The drone's motion sensor is a 12 × 12 × 5 mm module weighing 3 g. It sits flat above the main circuit board, and only your piece connects the two, apart from a limp flex lead. Keep two things out of the sensor: bending of the board, and motor and fan buzz above about 500 Hz. It must still follow the aircraft's own movements without delay and stay parallel to the board. For reference, the rotors turn at 100 Hz in hover, with two blades each. It is stuck down on both faces. 100,000 a year.

A square of soft foam, die cut from adhesive-backed sheet, does both jobs with one cheap piece. It matches the module's 12 × 12 mm base, so the module is held right to its edges and resists tipping. The corners have a 1 mm radius.

I take 2 mm of thickness. With foam of about 0.1 MPa the stiffness is 0.1 × 144/2 = 7 N/mm, and 3 g on that swings at about 250 Hz. At 500 Hz roughly a third of the shake gets through, and less above that. Slow movements of the aircraft pass unchanged.

The trade-off is blade passing, 200 Hz in hover, which lies close to the pad's own frequency. The foam's damping must hold it down, and that has to be tested.

The part in build123d (millimetres):

```python
"""Inertial pad."""

import math
from build123d import *

CUT = Mode.SUBTRACT


def cos(a):
    return math.cos(math.radians(a))


def tan(a):
    return math.tan(math.radians(a))


def corners(points):
    """Each corner of a closed outline with the directions in and out and its radius."""
    spots = [Vector(p[0], p[1]) for p in points]
    for k, p in enumerate(points):
        here = spots[k]
        yield here, (here - spots[k - 1]).normalized(), (spots[(k + 1) % len(spots)] - here).normalized(), p[2] if len(p) > 2 else 0


def outline(points, z=0.0):
    """A closed wire through (x, y) or (x, y, corner radius)."""
    bends, up = [], Vector(0, 0, z)
    for here, a, b, r in corners(points):
        half = a.get_angle(b) / 2
        back = r * tan(half)
        middle = here + (b - a).normalized() * (r / cos(half) - r) + up if back > 1e-6 else None
        bends.append((here - a * back + up, middle, here + b * back + up))
    edges = []
    for (start, middle, end), following in zip(bends, [*bends[1:], bends[0]]):
        if middle is not None:
            edges.append(Edge.make_three_point_arc(start, middle, end))
        if (following[0] - end).length > 1e-6:
            edges.append(Edge.make_line(end, following[0]))
    return Wire(edges)


def oblong(x0, x1, y0, y1, r=0):
    return [(x0, y0, r), (x1, y0, r), (x1, y1, r), (x0, y1, r)]


def plate(points, thickness, *drillings):
    """A flat piece with its holes; each drilling is (diameter, places)."""
    with BuildPart() as part:
        with BuildSketch():
            add(Face(outline(points)))
            for d, places in drillings:
                with Locations(*places):
                    Circle(d / 2, mode=CUT)
        extrude(amount=thickness)
    return part.part


CHIP = 15
IMU = (12, 5)
IMU_PAD = 2
GAP_PAD_OUTLINE, IMU_PAD_OUTLINE = (oblong(-side / 2, side / 2, -side / 2, side / 2, 1) for side in (CHIP, IMU[0]))

result = plate(IMU_PAD_OUTLINE, IMU_PAD)
```
